- Holds the moving end of a cable chain behind a robot's head, and tows it along.
- Datum: the head's flat rear face, its centreline, and the height of its two M4 threads, which are at ±15.
- Chain end piece: top face at height 24, 28 mm wide from front to back. Two M3 screws come up through it on the centreline, 93 and 103 behind the face. It reaches 19 to the right of them, to its pin's axis, and 7 to the left.
- Cable plugs stand out of the rear face on the left; keep clear beyond 30 from the centreline.
- Load: chain and leads, about 10 N in any direction, reversing with every move.
- Indoors. 300 a year, one per robot.

The chain hangs about 100 mm behind the head, so I need an arm and a foot: one strip with one bend. Laser-cut 5052 sheet bends without cracking and suits 300 a year.

Thickness comes from the chain's M3 screws, which thread straight into the arm. At 4 mm they get eight turns, and no loose nuts are needed. That is also stiff enough: 10 N on 98 mm gives 980/(48 × 4²/6) = 8 MPa at the bend and about 0.3 mm at the chain: 0.18 from the arm, and 0.13 from the 24 mm of foot above the screws, which bends with it.

The width of 48 mm covers the end piece to its pin and stays 6 mm clear of the plugs. The arm runs 112 mm back, to the chain's far side. The foot reaches 12 mm below its two 4.5 mm holes. The arm's free corners are rounded to 3 mm.

CAD program (CadQuery, mm):

```python
"""Chain bracket. From the head's rear face to over the chain, whose moving end it carries. z = 0 is the arm's underside, 24 above the head's M4 threads."""

import cadquery as cq

SIDES = (1, -1)
CLEARANCE = {3: 3.4, 4: 4.5, 5: 5.5, 6: 6.6}
BEAM_Z = 430
BEAM_H = 100
Z_BACK_Y = 412
Z_BACK_T = 8
LINK_H = 16
LINK_W = 28
CHAIN_Y = 518
CHAIN_Z = BEAM_Z + BEAM_H / 2 + LINK_H / 2
CHAIN_RISE = 88
CHAIN_HOLE_Y = 5
BRACKET_T, BRACKET_W, BRACKET_LEG, BRACKET_SCREWS = 4, 48, 36, (15, 560)
BRACKET_Z = CHAIN_Z + CHAIN_RISE + LINK_H / 2

BRACKET_REACH = CHAIN_Y - Z_BACK_Y - Z_BACK_T
CHAIN_END_HOLES = [(0, BRACKET_REACH + s * CHAIN_HOLE_Y) for s in SIDES]

t, long = BRACKET_T, BRACKET_REACH + LINK_W / 2
bracket = (
    cq.Workplane("YZ")
    .moveTo(0, -BRACKET_LEG)
    .lineTo(t, -BRACKET_LEG)
    .lineTo(t, -t)
    .tangentArcPoint((2 * t, 0), relative=False)
    .lineTo(long, 0)
    .lineTo(long, t)
    .lineTo(2 * t, t)
    .tangentArcPoint((0, -t), relative=False)
    .close()
    .extrude(BRACKET_W / 2, both=True)
    .faces(">Y")
    .edges("|Z")
    .fillet(3)
)
bracket = (
    bracket.copyWorkplane(cq.Workplane("XZ"))
    .pushPoints([(s * BRACKET_SCREWS[0], BRACKET_SCREWS[1] - BRACKET_Z) for s in SIDES])
    .hole(CLEARANCE[4], t)
)
bracket = (
    bracket.copyWorkplane(cq.Workplane("XY", origin=(0, 0, t)))
    .pushPoints(CHAIN_END_HOLES)
    .hole(3, t)
)

result = bracket
```
